Base of a pallet lifter that rides on a mobile robot; 300 a year, dry halls. Datum: centre of the underside, x/y in mm.

- Lies on the vehicle's roof, M8 screws at ±222/±140. Corner covers stand 0.7 proud in the outer 16, beyond y ±225.
- Edge grommet 80 × 50, R12, at 98/−19.
- Walls follow 560 × 780, R52; end recesses 13 deep, 195 wide inside, sides 45°. Flanges, 2 thick, reach 20 inward. M4 from below: ±268/0,±305; ±169/±378; ±70/±365.
- M5: ±52/18.6,32,228; ±37/−48; ±134.5/215,239; ±196.5/−307.9,−247.9; ±30/270.
- 5 mm pins: ±62/25.3,230; ±196.5/−318.9,−236.9; ±41/270.
- M4: ±156/−326 to 304 every 126; ±133/−203,−187,22,38; −200.2/−67.1,−15.1,63.8,115.8; −130/−11; −64/−315; 110/−315; 128/−152; −102/−309; −120/−341.
- Screws from above enter up to 5.5. Drive pull 1.15 kN. Mass under 8 kg.

The roof supports this plate, so thread length and mass decide it more than bending. Screws entering 5.5 mm call for 6 mm of thickness. In aluminium that gives about 6.5 kg; the same plate in steel would weigh about 19 kg.

The outline and opening are laser-cut. A router then lowers the edge to 4 mm, so the walls' 2 mm flanges lie flush with the middle. The raised field ends 1 mm inside the side flanges and shows the fitter where the walls go.

Underneath, a relief 1 mm deep and 18 mm wide clears the corner covers. It starts at y = ±222, which leaves 3 mm of plate there. Its own corners at ±262/±222 are rounded R6, cut with a 12 mm cutter, which clears the covers' corners at ±264/±225 by 1 mm. R11 would stop 1.0 mm short of these, and the plate would stand on them, 0.7 mm off the roof. The wall screws are countersunk from below, so nothing stands between plate and roof.

Pin holes are 4.98 mm, so the 5 mm pins press in and fix the blocks that carry drive and guide forces. Pins and threads are drilled in a jig, which keeps their pitch the same from plate to plate.

CAD program (build123d, mm):

```python
"""Floor."""

from math import atan, tan
from build123d import *

CLEAR = {3: 3.4, 4: 4.5, 5: 5.5, 6: 6.6, 8: 9.0}
LOW_HEAD = {4: 8, 5: 10}
LOW_SINK = {d: head + 0.6 for d, head in LOW_HEAD.items()}
LENGTH = 780
WIDTH = 560
CORNER_R = 52
SIDE_X, END_Y = WIDTH / 2, LENGTH / 2
RECESS_X, RECESS_DEPTH, RECESS_R = 97.5, 13, 2
PANEL_Y = END_Y - RECESS_DEPTH
WALL_FOOT = 4
FLANGE = 20
END_FLANGE_X = (122, 220)
SIDE_SCREW_X, SIDE_SCREW_Y = 268, (-305, 0, 305)
END_SCREW, PANEL_SCREW = (169, 378), (70, 365)
FLOOR_T = 6
FIELD = (2 * (SIDE_X - FLANGE - 1), 2 * (PANEL_Y - FLANGE - 1), 30)  # full thickness inside the walls' ledge
UNDERCUT, UNDERCUT_Y = 1, 222  # the edge is relieved over the carrier's corner covers
UNDERCUT_W, UNDERCUT_R = 18, 6  # a 12 mm cutter's radius clears the covers' inner corners by 1
CARRIER_BOLTS = [(x, y) for x in (-222, 222) for y in (-140, 140)]  # M8
OPENING_AT, OPENING = (98, -19), (80, 50, 12)  # way in for the carrier's leads
STROKE = 40
TIE_Y = 235
BEAM_X = 184
SLOPE = 1 / 3
TRAVEL = STROKE / SLOPE
TRACK_AT = (163, -11)
TRACK_SCREWS = [(-7, 126 * (k - 2.5)) for k in range(6)]
BAR_X = 155
BAR_T = 10
RAMP_X = BAR_X + BAR_T
DOWEL_TIGHT = 4.98
KEEPER_X = 133
KEEPER_Y = (-195, 30)
KEEPER_SCREW_Y = 8
POST_X = 130
POST_Y = 227
POST_SCREWS = [(4.5, y) for y in (-12, 12)]
CAM_Y = 60
CAM_REACH = 21
CAM_DROP = 8
CAM_L = 36
CAM_FLAT = 6
BEAM_T = 10
TIE_W = 35
GUIDE_Y = -278
GUIDE_PLAY = 0.2
HANGER_Y = TIE_Y + TIE_W / 2
FORK_T = 12
FORK_GAP = 1.5
FORK_SCREW = 30
FORK_DOWEL = 41
FORK_OUT = FORK_GAP + FORK_T / 2
FORKS = [Location((s * (BEAM_X + BEAM_T / 2 + FORK_OUT), GUIDE_Y + GUIDE_PLAY / 2, FLOOR_T), (0, 0, -90 * s)) for s in (1, -1)]
FORKS += [Location((0, HANGER_Y + BEAM_T + FORK_OUT, FLOOR_T))]
THRUST_Y = 12.6
THRUST_T = 25.4
TAIL_Y = 222
TAIL_T = 16
MOTOR_Y = -54
BRACKET_T = 12
FOOT_SCREW = 11
FOOT_DOWEL = 21
PEDESTALS = {"thrust": (THRUST_Y, THRUST_T, 41, 20, (6, THRUST_T - 6)), "tail": (TAIL_Y, TAIL_T, 41, 12, (6,)), "motor": (MOTOR_Y, BRACKET_T, 26, 23, (6,))}
DOWELLED = ("thrust", "tail")  # the motor is lined up on its coupling, and slides off it when two screws are out
SWITCH_SLOT_X = 26
LEVER_PIVOT, LEVER_ROLLER, LEVER_R = (-10, 10), (34, 5.5), 2.4
LEVER_PRESS = 4.5
LEVER_DOWN = Vector(LEVER_PIVOT) + Vector(LEVER_ROLLER).rotate(Axis.Z, -LEVER_PRESS)
OVERTRAVEL, CAM_ANGLE = 1, atan(2 * CAM_DROP / (CAM_L - CAM_FLAT))
TRIP_Y = CAM_FLAT / 2 + LEVER_R * tan(CAM_ANGLE / 2) + OVERTRAVEL / tan(CAM_ANGLE)
SWITCH_X = -(RAMP_X + CAM_REACH - OVERTRAVEL + LEVER_R + LEVER_DOWN.Y)
SWITCH_Y = (CAM_Y + TRIP_Y + LEVER_DOWN.X, CAM_Y - TRAVEL - TRIP_Y + LEVER_DOWN.X)
CHASSIS_SCREWS = [(-130, -11), (-64, -315), (110, -315), (128, -152)]
GUARD_AT = (-111, -325)
GUARD_SCREWS = [(9, 16), (-9, -16)]
SIDE_SCREWS = [(s * SIDE_SCREW_X, y) for s in (1, -1) for y in SIDE_SCREW_Y]
END_SCREWS = [(s * END_SCREW[0], e * END_SCREW[1]) for s in (1, -1) for e in (-1, 1)]
END_SCREWS += [(s * PANEL_SCREW[0], e * PANEL_SCREW[1]) for e in (-1, 1) for s in (1, -1)]
TRACK_FIXINGS = [(s * (TRACK_AT[0] + x), TRACK_AT[1] + y) for s in (1, -1) for x, y in TRACK_SCREWS]
KEEPER_FIXINGS = [(s * KEEPER_X, y + e * KEEPER_SCREW_Y) for s in (1, -1) for y in KEEPER_Y for e in (-1, 1)]
POST_FIXINGS = [(s * (POST_X + x), POST_Y + y) for s in (1, -1) for x, y in POST_SCREWS]
GUARD_FIXINGS = [(GUARD_AT[0] + x, GUARD_AT[1] + y) for x, y in GUARD_SCREWS]
FORK_FIXINGS = [tuple((place * Pos(s * FORK_SCREW, 0)).position)[:2] for place in FORKS for s in (1, -1)]
FORK_DOWELS = [tuple((place * Pos(s * FORK_DOWEL, 0)).position)[:2] for place in FORKS for s in (1, -1)]
SWITCH_FIXINGS = [(SWITCH_X, y + e * SWITCH_SLOT_X) for y in SWITCH_Y for e in (-1, 1)]
FOOT_FIXINGS = [(s * (half + FOOT_SCREW), y + row) for y, _, half, _, rows in PEDESTALS.values() for row in rows for s in (1, -1)]
FOOT_DOWELS = [(s * (half + FOOT_DOWEL), y + t / 2) for y, t, half, _, _ in map(PEDESTALS.get, DOWELLED) for s in (1, -1)]
UP = (0, 0, 1)
DOWN = (0, 0, -1)
RIGHT = (1, 0, 0)
REAR = (0, 1, 0)


def facing(way, x, y, z):
    """A place whose Z points that way."""
    return Plane((x, y, z), x_dir=REAR if way[0] else RIGHT, z_dir=way).location


def profile(plane, corners, radii=None):
    """A closed outline; radii rounds the corners that it numbers."""
    with BuildSketch(plane) as sketch:
        with BuildLine():
            Polyline(*corners, close=True)
        make_face()
        for k, r in (radii or {}).items():
            fillet(sketch.vertices().sort_by_distance((*corners[k], 0))[0], r)
    return sketch.sketch


def plan():
    """The housing from above, with the recess in each end."""
    with BuildSketch() as sketch:
        RectangleRounded(WIDTH, LENGTH, CORNER_R)
        with PolarLocations(END_Y - RECESS_DEPTH / 2, 2, 90):
            Trapezoid(2 * (RECESS_X + RECESS_DEPTH), RECESS_DEPTH, 45, rotation=90, mode=Mode.SUBTRACT)
        fillet(sketch.vertices().filter_by(lambda v: abs(v.X) < END_FLANGE_X[0]), RECESS_R)
    return sketch.sketch


def undercut_outline():
    """The relief under the rear end's edge."""
    x, y = SIDE_X - UNDERCUT_W, END_Y - UNDERCUT_W
    corners = [(WIDTH, UNDERCUT_Y), (x, UNDERCUT_Y), (x, y), (-x, y), (-x, UNDERCUT_Y), (-WIDTH, UNDERCUT_Y), (-WIDTH, LENGTH), (WIDTH, LENGTH)]
    return profile(Plane.XY, corners, {1: UNDERCUT_R, 2: CORNER_R - UNDERCUT_W, 3: CORNER_R - UNDERCUT_W, 4: UNDERCUT_R})


def underside(x, y):
    """Height of the floor's underside at a wall screw."""
    return UNDERCUT if abs(y) > UNDERCUT_Y and abs(x) > RECESS_X else 0


with BuildPart() as part:
    extrude(plan(), WALL_FOOT)
    with BuildSketch():
        RectangleRounded(*FIELD)
    extrude(amount=FLOOR_T)
    for angle in (0, 180):
        extrude(undercut_outline().rotate(Axis.Z, angle), UNDERCUT, dir=UP, mode=Mode.SUBTRACT)
    with BuildSketch():
        with Locations(OPENING_AT):
            RectangleRounded(*OPENING)
        for points, d in ((CARRIER_BOLTS, CLEAR[8]), (FOOT_FIXINGS + FORK_FIXINGS + POST_FIXINGS, 5), (FOOT_DOWELS + FORK_DOWELS, DOWEL_TIGHT),
                          (TRACK_FIXINGS + KEEPER_FIXINGS + SWITCH_FIXINGS + CHASSIS_SCREWS + GUARD_FIXINGS, 4)):
            with Locations(*points):
                Circle(d / 2)
    extrude(amount=FLOOR_T, mode=Mode.SUBTRACT)
    with Locations(*[facing(DOWN, x, y, underside(x, y)) for x, y in SIDE_SCREWS + END_SCREWS]):
        CounterSinkHole(CLEAR[4] / 2, LOW_SINK[4] / 2, FLOOR_T, 90)

result = part.part
```
